We need the rear roof of a robotic mower's shell, including the upper part of its wheel arches. Datum: ground under the rear axle's middle; x forward, y left, z up, mm.

- Skirt below: screw seats at (±36, ±127, 204) and (-152, ±22, 150).
- Hood in front: a floor at z 174 with screw holes at (274, ±18). Its open end runs from (88, 153, 185) to (100, 128, 197). From there the edge of the trough round that floor runs through (266, 90, 186) to (298, 45, 183).
- Side trims: 6.4 mm bosses pass through at (166, ±99) and (230, ±84). Air should escape under the trims.
- Wheels: 190 in diameter, y 130 to 182.
- Fixed console, open to the hand: stop button up to z 216 in a frame x -41 to 53, y ±60, top z 191; keys and a display at x 55 to 108, y ±54, up to z 188; a 64 mm dial at x 155. The shell moves 7 back, 4 forward and 5 sideways over it.

The roof may not exceed z 245. Expect years of sun. Yearly need: 30,000.

Years of sun on a large visible face point to ASA. It is injection moulded between two plates, with a wall of 3.5 mm.

The roof is a flat arc of 1,500 mm radius, so rain runs off and the large face doesn't look hollow. Over the wheels it rises into shoulders at z 221, which leave room for the skirt's seats at 204 above the tyres.

The console opening has sloping sides that lead the hand to the button. Its lower edge is at z 196 round the button and falls to about 183 in front. It passes more than 3 mm above the button's frame, even with the shell pushed fully back, so the shell can shift without touching it.

Eight bosses take screws from below, and none shows. The joint with the hood leans 3 degrees, so that the mould can shut along it. Three wedge-shaped vents on each side open under the trims.

CAD program (FreeCAD, mm):

```python
"""Top cover."""

import math
import FreeCAD as App
import Part
from FreeCAD import Vector

WALL = 3.5
DRAFT = 1  # degrees, walls
RIB_DRAFT = 0.6  # degrees, ribs, bosses and bores
SHUT_OFF = 3  # degrees, edges along which the halves of a mould shut on each other
INSIDE_R = WALL / 2
ST35 = (2.8, 3.9, 8)
ST29 = (2.3, 3.3, 7)
SKIRT_PLAN = [(-163, 95), (-110, 156), (280, 156), (360, 83)]
SEAM = [(-175, 150), (-109, 150), (-52, 204), (53, 204), (85, 181), (143, 119), (280, 107), (375, 103)]  # its top, seen from the side
COVER_SCREWS = [(-36, 127, 204), (36, 127, 204), (-152, 22, 150)]  # x, y, seat
HOOD_CREASE = [(88, 153, 185), (281, 153, 152), (360, 82, 140)]
HOOD_RIDGE = [(100, 128, 197), (266, 90, 186), (298, 45, 183)]  # the edge of the trough that takes the top cover
TROUGH_Z = 174
SPINE_SCREWS = [(274, 18)]
ROOF_CROWN, ROOF_R = (-10, 214), 1500  # x, z of its highest line
SHOULDER = (65, 126, 221)  # front corner; the rear one mirrors it
SHOULDER_FALL = 0.16
ARCH_EDGE = (54, 153, 207)
ARCH_FORE, ARCH_AFT = (87, 153, 184), (-109, 153, 155)
TAIL = [(-160, 176), (-112, 211)]  # x, z
SPINE_EDGE = [(114, 97, 209), (251, 68, 191), (285, 36, 185)]
SPINE_FLANK = (180, 108, 189)
SPINE_FOOT = [(100, 125), (261, 88), (293, 42)]  # at TROUGH_Z
REAR_WELL = [(-62, 30), (-40, 70), (54, 70)]  # the console opening round the stop button
FRONT_WELL = [(30, 64), (200, 58), (232, 12)]  # and round the keys and the dial
WELL_LIP = [(-70, 196), (40, 196), (240, 183)]  # x, z of the opening's lower edge
COVER_RIBS, COVER_RIB_Z = (40, 85), 184
LOUVRE_X, LOUVRE_PITCH, LOUVRES = 156, 32, 4
LOUVRE_STEP = (0.12, 0.66, 0.72)  # shares of the way down the trim: the tips of the vents, and the two edges of each louvre's step
LOUVRE_SCREWS = [(166, 99), (230, 84)]


def slope(degrees):
    return math.tan(math.radians(degrees))


def pairs(points):
    """Each point and its mirror image on the right side."""
    return [(p[0], side * p[1], *p[2:]) for p in points for side in (1, -1)]


def level(line, x):
    """The height of a broken line at x."""
    (x0, z0), (x1, z1) = next((s for s in zip(line, line[1:]) if x <= s[1][0]), line[-2:])
    return z0 + (z1 - z0) * (x - x0) / (x1 - x0)


def grown(points, by):
    """A counter-clockwise polygon with its sides moved outward."""
    corners = [Vector(*p) for p in points]
    normals = [(b - a).normalize().cross(Vector(0, 0, 1)) for a, b in zip(corners, corners[1:] + corners[:1])]
    return [p + (m + n) * (by / (1 + m.dot(n))) for p, m, n in zip(corners, normals[-1:] + normals, normals)]


def outline(points, by=0, radius=0):
    """A convex polygon, moved outward by `by`, with round corners that stay concentric."""
    corners = grown(points, by)
    r = radius + by if radius else 0
    arcs = []
    for a, b, c in zip(corners[-1:] + corners, corners, corners[1:] + corners[:1]):
        back, on = (a - b).normalize(), (c - b).normalize()
        half = back.getAngle(on) / 2
        reach = r / math.tan(half)
        arcs.append((b + back * reach, b + (back + on).normalize() * (r / math.sin(half) - r), b + on * reach))
    edges = []
    for (start, middle, end), following in zip(arcs, arcs[1:] + arcs[:1]):
        if r:
            edges.append(Part.Arc(start, middle, end).toShape())
        edges.append(Part.LineSegment(end, following[0]).toShape())
    return Part.Wire(edges)


def block(points, z0, z1, lean=DRAFT, radius=0):
    """An outline drawn from z0 to z1; its sides lean in on the way."""
    steps = (z0, 0), (z1, -abs(z1 - z0) * slope(lean))
    return Part.makeLoft([outline(points, b, radius).translated(Vector(0, 0, z)) for z, b in steps], True, True)


def peg(at, z0, z1, d, lean=RIB_DRAFT):
    """A boss or a cored hole, d across at z0 and drafted toward z1."""
    h = abs(z1 - z0)
    return Part.makeCone(d / 2, d / 2 - h * slope(lean), h, Vector(at[0], at[1], z0), Vector(0, 0, math.copysign(1, z1 - z0)))


def bore(at, z0, z1, d):
    return Part.makeCylinder(d / 2, z1 - z0, Vector(at[0], at[1], z0))


def rib(a, b, z0, z1, thick=2):
    """A drafted rib from a to b, with its root at z0."""
    a, b = Vector(*a[:2]), Vector(*b[:2])
    side = (b - a).normalize().cross(Vector(0, 0, thick / 2))
    return block([tuple(p)[:2] for p in (a + side, b + side, b - side, a - side)], z0, z1, lean=RIB_DRAFT)


def under(line):
    """All that lies below a side view's broken line (x, z)."""
    points = [(line[0][0], -20), (line[-1][0], -20), *line[::-1], (line[0][0], -20)]
    return Part.Face(Part.makePolygon([Vector(x, -200, z) for x, z in points])).extrude(Vector(0, 400, 0))


def plane(origin, normal):
    """A plane, as its origin and its unit normal."""
    return Vector(*origin), Vector(*normal).normalize()


def offset(flat, by):
    """A plane moved along its normal."""
    origin, normal = flat
    return origin + normal * by, normal


def facet(a, b, c, facing=1):
    """The plane through three corners, facing up, or down if facing is -1."""
    normal = (Vector(*b) - Vector(*a)).cross(Vector(*c) - Vector(*a))
    return plane(a, normal * (facing if normal.z > 0 else -facing))


def side_wall(a, b, z, lean):
    """The plane over the stretch a to b of a left half outline, leaning in as it rises."""
    out = Vector(0, 0, 1).cross(Vector(*b[:2]) - Vector(*a[:2])).normalize()
    return plane((a[0], a[1], z), out + Vector(0, 0, slope(lean)))


def walls(half, z, leans):
    """Rear wall, side walls and front wall of an outline."""
    line = [(half[0][0], 0), *half, (half[-1][0], 0)]
    return [side_wall(a, b, z, lean) for a, b, lean in zip(line, line[1:], leans)]


def lying(flat, edge):
    """Whether an edge lies in a plane or in its mirror image."""
    origin, normal = flat
    return all(any(abs((Vector(p.x, side * p.y, p.z) - origin).dot(normal)) < 0.01 for side in (1, -1)) for p in edge.discretize(3))


def behind(body, flat):
    """What is left of a body behind a plane."""
    origin, normal = flat
    waste = Part.makeBox(2000, 2000, 1000, Vector(-1000, -1000, 0))
    waste.Placement = App.Placement(origin, App.Rotation(Vector(0, 0, 1), normal))
    return body.cut(waste)


def faceted(planes, inset=0, blends=(), z=(30, 240)):
    """The body inside these planes and their mirror images. blends: (plane, plane, radius) for the edges that are rounded."""
    body = Part.makeBox(600, 400, z[1] - z[0], Vector(-200, -200, z[0]))
    planes = [offset(p, -inset) for p in planes]
    for o, n in planes:
        for side in (1, -1) if abs(n.y) > 1e-6 else (1,):
            body = behind(body, plane((o.x, side * o.y, o.z), (n.x, side * n.y, n.z)))
    for i, j, radius in blends:
        edges = [e for e in body.Edges if not e.Degenerated and lying(planes[i], e) and lying(planes[j], e)]
        body = body.makeFillet(radius - inset, edges)
    return body


def ridges(body, where):
    """The outside edges whose middle passes where(x, |y|, z)."""
    found = []
    for edge in body.Edges:
        if edge.Degenerated:
            continue
        p = edge.discretize(3)[1]
        if not where(p.x, abs(p.y), p.z):
            continue
        faces = body.ancestorsOfType(edge, Part.Face)
        if len(faces) == 2:
            a, b = (f.normalAt(*f.Surface.parameter(p)) for f in faces)
            if math.degrees(a.getAngle(b)) > 15 and not body.isInside(p + (a - b).normalize() * 0.3, 1e-6, True):
                found.append(edge)
    return found


def flipped(shape):
    return shape.mirror(Vector(0, 0, 0), Vector(0, 1, 0))


def hood_joint():
    """The plane in which hood and top cover meet; it faces forward."""
    return side_wall(HOOD_CREASE[0], HOOD_RIDGE[0], HOOD_CREASE[0][2], SHUT_OFF)


def flank():
    """The slope of the top cover that carries a louvre trim."""
    return facet(*SPINE_EDGE[:2], SPINE_FLANK)


def on_flank(x, down):
    """The place at x that lies this share of the way from the louvre trim's upper edge to its lower one."""
    upper, lower = (level([(px, py + by) for px, py, _ in edge[:2]], x) for edge, by in ((SPINE_EDGE, 1.5), (HOOD_RIDGE, -1.2)))
    return x, upper + down * (lower - upper)


def louvre_tips():
    return [LOUVRE_X + k * LOUVRE_PITCH for k in range(LOUVRES)]


def vents():
    """A wedge-shaped opening between each two louvres, and a sunk facet ahead of the last."""
    *between, last = louvre_tips()
    tip, _, step = LOUVRE_STEP
    facet_room = block([on_flank(last - 1.5, tip + 0.08), on_flank(last + 1.5, step + 0.1), on_flank(last - 11, step + 0.1)], 195, 180, radius=0.6)
    facet_room = facet_room.cut(faceted([flank()], 0.8, z=(160, 240)))
    return [block([on_flank(x + 1, tip - 0.08), on_flank(x - 0.5, step), on_flank(x - 9, step)], 210, 180, lean=RIB_DRAFT, radius=0.6) for x in between] + [facet_room]


def cover_body(inset=0):
    x, y, z = SHOULDER
    ax, ay, az = ARCH_EDGE
    # The roof is an arc; the shoulders rise out of it over the wheels
    barrel = Part.makeCylinder(ROOF_R - inset, 400, Vector(ROOF_CROWN[0], -200, ROOF_CROWN[1] - ROOF_R), Vector(0, 1, 0))
    shoulder = Part.makeBox(400, 150, 100, Vector(-200, 30, 140))
    for at, fall in ((x, 0), (x, SHOULDER_FALL), (-x, -SHOULDER_FALL)):
        shoulder = behind(shoulder, offset(plane((at, y, z), (fall, -SHOULDER_FALL, 1)), -inset))
    roof = barrel.common(Part.makeBox(600, 400, 100, Vector(-200, -200, 130)))
    roof = roof.fuse([shoulder, flipped(shoulder)]).removeSplitter()
    tail_plan = [(px + 1.5, py - 2) for px, py in SKIRT_PLAN[:2]]
    (tx, tz), (ux, uz) = TAIL
    rear = [
        side_wall((0, ay), (1, ay), az, DRAFT),
        facet(SHOULDER, ARCH_EDGE, (-ax, ay, az)),
        facet(SHOULDER, ARCH_EDGE, ARCH_FORE),
        facet((-x, y, z), (-ax, ay, az), ARCH_AFT),
        *walls(tail_plan, SEAM[0][1], (3, 3)),
        facet((tx, 0, tz), (ux, 0, uz), (tx, 50, tz)),
        offset(hood_joint(), inset),
        plane((0, 0, z), (0, 0, 1)),
    ]
    haunches = faceted(rear, inset, [(4, 5, 25)] + [(1, 2, 14), (1, 3, 14), (1, 8, 8)] * (not inset), z=(135, 240))
    (fx, fy), (gx, gy), (hx, hy) = SPINE_FOOT
    _, corner, tip = SPINE_EDGE
    front = [
        flank(),
        side_wall((fx, fy), (gx, gy), TROUGH_Z, DRAFT),
        facet(corner, tip, (hx, hy, TROUGH_Z)),
        facet(tip, (tip[0], 0, tip[2]), (hx, hy, TROUGH_Z)),
        plane((80 - 2 * inset, 0, 0), (-1, 0, 0)),
    ]
    spine = faceted(front, inset, [(0, 1, INSIDE_R + WALL)] * (inset == WALL), z=(TROUGH_Z - inset, 240))
    return haunches.fuse(spine).removeSplitter().common(roof).removeSplitter()


def console_well(outset=0):
    rear = faceted(walls(REAR_WELL, ROOF_CROWN[1], (-45, -40, -28, -20)), -outset, [(0, 1, 25), (1, 2, 15)], z=(170, 230))
    a, b, c = FRONT_WELL
    tops = [(a[0], a[1], 213), (b[0], b[1], 199), (c[0], c[1], 194)]
    planes = [
        plane((a[0], 0, 0), (-1, 0, 0)),
        facet(*tops[:2], (b[0], b[1] - 6, 187), -1),
        facet(*tops[1:], (b[0], b[1] - 7, 187), -1),
        side_wall(c, (c[0], 0), 194, -25),
    ]
    return rear.fuse(faceted(planes, -outset, [(1, 2, 4), (2, 3, 10)], z=(170, 230))).removeSplitter()


bosses = [(b, ST35) for b in pairs(COVER_SCREWS)] + [((*b, TROUGH_Z), ST29) for b in pairs(SPINE_SCREWS)]
inner = cover_body(WALL)
middle = cover_body(WALL / 2)

cover = cover_body().cut(console_well()).removeSplitter()
cover = cover.makeFillet(4, ridges(cover, lambda x, y, z: x < TAIL[1][0] + 7 and z > ARCH_AFT[2] + 1 and y < 140))  # tail
cover = cover.makeFillet(2, ridges(cover, lambda x, y, z: y > ARCH_EDGE[1] - 1 and z > TROUGH_Z))  # arches
cover = cover.makeFillet(1.5, ridges(cover, lambda x, y, z: x > SPINE_FOOT[1][0] and z > TROUGH_Z + 4))  # tip
cover = cover.makeFillet(2, ridges(cover, lambda x, y, z: -63 < x < 235 and y < 71 and z > 193 and abs(x - REAR_WELL[2][0]) > 1))  # console opening
hollow = inner.cut(console_well(WALL)).removeSplitter()
hollow = hollow.makeFillet(INSIDE_R, ridges(hollow, lambda x, y, z: x < TAIL[1][0] + 2 and z > SEAM[0][1] + 1))  # inside the tail
hollow = hollow.makeFillet(INSIDE_R, ridges(hollow, lambda x, y, z: y > ARCH_EDGE[1] - WALL - 1 and z > TROUGH_Z))  # the arches
hollow = hollow.makeFillet(INSIDE_R, ridges(hollow, lambda x, y, z: -70 < x < 240 and y < 76 and z > 190 and abs(x - REAR_WELL[2][0]) > 5))  # round the console opening
hollow = hollow.makeFillet(INSIDE_R, ridges(hollow, lambda x, y, z: SHOULDER[0] < abs(x) < 110 and 88 < y < SHOULDER[1] and z > 206 or x > SPINE_EDGE[1][0] and z > TROUGH_Z + 6))  # and under the shoulders and the tip
cover = cover.cut(hollow)
cover = cover.cut([under(SEAM).cut(console_well(WALL + 1)), console_well(WALL + 2).common(under(WELL_LIP))])
cover = cover.cut([v for vent in vents() for v in (vent, flipped(vent))]).removeSplitter()
# Ribs, screw bosses, and holes for those of the louvre trims
cover = cover.fuse([rib((SEAM[0][0], y), (-80, y), 215, COVER_RIB_Z, 2.2).common(middle) for _, y in pairs([(0, y) for y in COVER_RIBS])]).removeSplitter()
cover = cover.fuse([peg(b, b[2], 225, size[2] - 1, -RIB_DRAFT).common(middle) for b, size in bosses]).removeSplitter()
cover = cover.cut([bore(b, b[2], 225, size[0]).common(inner) for b, size in bosses])
cover = cover.cut([peg(p, 210, 180, ST29[2] + 1.4) for p in pairs(LOUVRE_SCREWS)])

result = cover.removeSplitter()
Part.show(result)
```
